- A fixed, see-through guard that closes the gap between a post and the first hinged gate of a drum for finished discs.
- Datum: the post's axis at the drum's floor; x runs toward the gate.
- Post: 16 mm square, with M4 threads in its front face at x 2, at heights of 24, 246 and 391 mm.
- A fixed ring lies 426 mm above the floor.
- The gate's pivot is at x 113, 4 mm further forward than the post's axis. When the gate turns, its outermost corner runs on a 14 mm radius. It must open by at least 60°.
- People may lean a hand on the free edge: 50 N.
- Indoor use, wiped with mild cleaner.
- 80 a year.

The pane is held along one edge only, so a hand on the other bends it. Three screws hold it there, not its whole height, and a hand level with one of them loads mostly that one. From the screw's head to the post's edge, 6 mm away, the load spreads over only about 20 mm of the pane. In 4 mm acrylic that makes 50 N × 92 mm/(20 × 4²/6) = 86 N/mm². Acrylic breaks at about 70, so it could crack under a hand. The pane is therefore of 6 mm polycarbonate, which sees 38 N/mm², yields at about 60 and stays clear to look through.

It is routed, as polycarbonate chars under a laser, 106 mm wide, with 1 mm corner radii. It stands 1 mm above the floor and ends 2 mm below the ring. Three 4.5 mm holes match the post's threads, 8 mm in from the edge.

The far edge stops at x 100. There the gate's corner passes with about half a millimetre to spare at 60°, and reaches the pane at about 65°. A narrower pane would let the gate open further but leave a wider gap for fingers.

CAD program (CadQuery, mm):

```python
"""Filler pane, drawn flat: x runs from the post's axis toward the gate, and height along y, with the drum's floor at y 681. The face on the post is at z 0."""

import cadquery as cq

PLINTH_Z = 675
GAP = 2  # between the pane and the ring above it
PANE_T = 6  # polycarbonate; 4 of acrylic could crack beside a screw
BAND_Z = (1107, 1252)
DRUM_PLATE = 6
DRUM_Z = PLINTH_Z + DRUM_PLATE
GATE_PANE = (-4, 153)
GATE_SCREWS_Z = (705, 927, 1072)
FILLER = 100
CLEAR = {3: 3.4, 4: 4.5, 5: 5.5, 6: 6.6, 8: 9, 10: 11}

x0, x1 = GATE_PANE[0] - 2, FILLER
y0, y1 = DRUM_Z + 1, BAND_Z[0] - GAP

holes = (
    cq.Workplane("XY")
    .pushPoints([(2, z) for z in GATE_SCREWS_Z])
    .circle(CLEAR[4] / 2)
    .extrude(PANE_T)
)

result = (
    cq.Workplane("XY")
    .box(x1 - x0, y1 - y0, PANE_T, centered=False)
    .translate((x0, y0, 0))
    .edges("|Z")
    .fillet(1)
    .cut(holes)
)
```
